The tower of a pipetting workstation needs its right side covered, 300 a year. Points are given as (forward from the tower's back, up from its base), in mm.

The cover lies on a flat aluminium frame plate, 131 forward and 613 high, with 4.5 mm holes at (15, 154), (55, 399), (15, 584) and (110, 584). Further forward it closes a hood, whose face leans back from (295, 348) to (267, 615). Centred along that face, a tongue 220 long and 3 thick stands 3 out past the frame's outer plane, 3 to 6 behind the face. A carriage moves 1 inside that plane. Below 300 up, keep everything beyond 137 forward free for labware.

A 2.4 GHz antenna sticks to the cover inside a frame window, 27 to 106 forward and 464 to 563 up. A USB-A socket sits at (38, 47). Wiped with 70 % ethanol.

The antenna rules out metal, as it sits on the cover and must send through it. I use flame-retardant ABS V0. At 300 a year a mould of this size hardly pays, so the cover is milled from plate and painted against wiping.

It is solid, 12 mm thick, and flat inside: the carriage passes at 1 mm, so ribs have no room. The thickness stiffens the hood side, which reaches about 163 mm beyond the frame. It also takes four blind holes, 5 mm wide and 7.5 mm deep, for M4 inserts, with 4.5 mm left to the outer face. No screw shows outside.

A groove 3.4 mm wide and 3.5 mm deep takes the tongue with 0.2 mm a side and ties the cover's front edge to the hood.

The inside corner between hood and column has a 22 mm radius, easy for a cutter and free of a sharp notch. The outer edge has a 4 mm chamfer. A 13 x 24 mm opening admits the USB plug.

The model, in FreeCAD:

```python
"""Right cover.

The inside face lies at x = 0 and the tower's base at z = 0. y runs rearward, with the tower's back at y = 205.
The heights in the code count from 61 mm below the base; the last move takes that off.
"""

import math
import FreeCAD as App
import Part
from FreeCAD import Vector

FOOT_H = 10
BASE_H = 51
BASE_TOP = FOOT_H + BASE_H
COVER_T, COVER_CHAMFER, HEIGHT = 12, 4, 676
COLUMN_Y, BACK_Y = 68, 205
CHIN_Y, CHIN_Z, THROAT_Z, LEAN = -90, 409, 381, 6
BROW_Y = CHIN_Y + (HEIGHT - CHIN_Z) * math.tan(math.radians(LEAN))
BEZEL_L = 268
BEZEL_T = 6
TONGUE = 3
TONGUE_L = 220
USB_Y, USB_Z = 167, 108
BEZEL = App.Placement(Vector(0, CHIN_Y, CHIN_Z), App.Rotation(Vector(1, 0, 0), 90 - LEAN))
INSERTS = [(190, 215), (150, 460), (190, 645), (95, 645)]

corners = [((COLUMN_Y, BASE_TOP), 0), ((BACK_Y, BASE_TOP), 8), ((BACK_Y, HEIGHT), 5), ((BROW_Y, HEIGHT), 8), ((CHIN_Y, CHIN_Z), 10), ((COLUMN_Y, THROAT_Z), 22)]
points = [Vector(0, y, z) for (y, z), _ in corners]
cover = Part.Face(Part.makePolygon(points + points[:1])).extrude(Vector(COVER_T, 0, 0))
for (y, z), r in corners[1:]:
    middle = Vector(COVER_T / 2, y, z)
    cover = cover.makeFillet(r, [e for e in cover.Edges if e.CenterOfMass.distanceToPoint(middle) < 0.01])
cover = cover.makeChamfer(COVER_CHAMFER, [e for e in cover.Edges if e.CenterOfMass.x > COVER_T - 0.01])

# for a USB-A plug
usb = Part.makeBox(COVER_T, 13, 24, Vector(0, USB_Y - 13 / 2, USB_Z - 24 / 2))
usb = usb.makeFillet(4, [e for e in usb.Edges if abs(e.CenterOfMass.x - COVER_T / 2) < 0.01])

# takes the bezel's tongue
r = (TONGUE + 0.4) / 2
y0 = (BEZEL_L - TONGUE_L - 5) / 2 + r
y1 = BEZEL_L - y0
z = TONGUE / 2 - BEZEL_T
outline = Part.Wire([
    Part.LineSegment(Vector(0, y0, z - r), Vector(0, y1, z - r)).toShape(),
    Part.Arc(Vector(0, y1, z - r), Vector(0, y1 + r, z), Vector(0, y1, z + r)).toShape(),
    Part.LineSegment(Vector(0, y1, z + r), Vector(0, y0, z + r)).toShape(),
    Part.Arc(Vector(0, y0, z + r), Vector(0, y0 - r, z), Vector(0, y0, z - r)).toShape(),
])
groove = Part.Face(outline).extrude(Vector(TONGUE + 0.5, 0, 0))
groove = groove.transformed(BEZEL.toMatrix())

bores = [Part.makeCylinder(5 / 2, 7.5, Vector(0, y, z), Vector(1, 0, 0)) for y, z in INSERTS]

for tool in [usb, groove] + bores:
    cover = cover.cut(tool)

result = cover.translated(Vector(0, 0, -BASE_TOP))
Part.show(result)
```
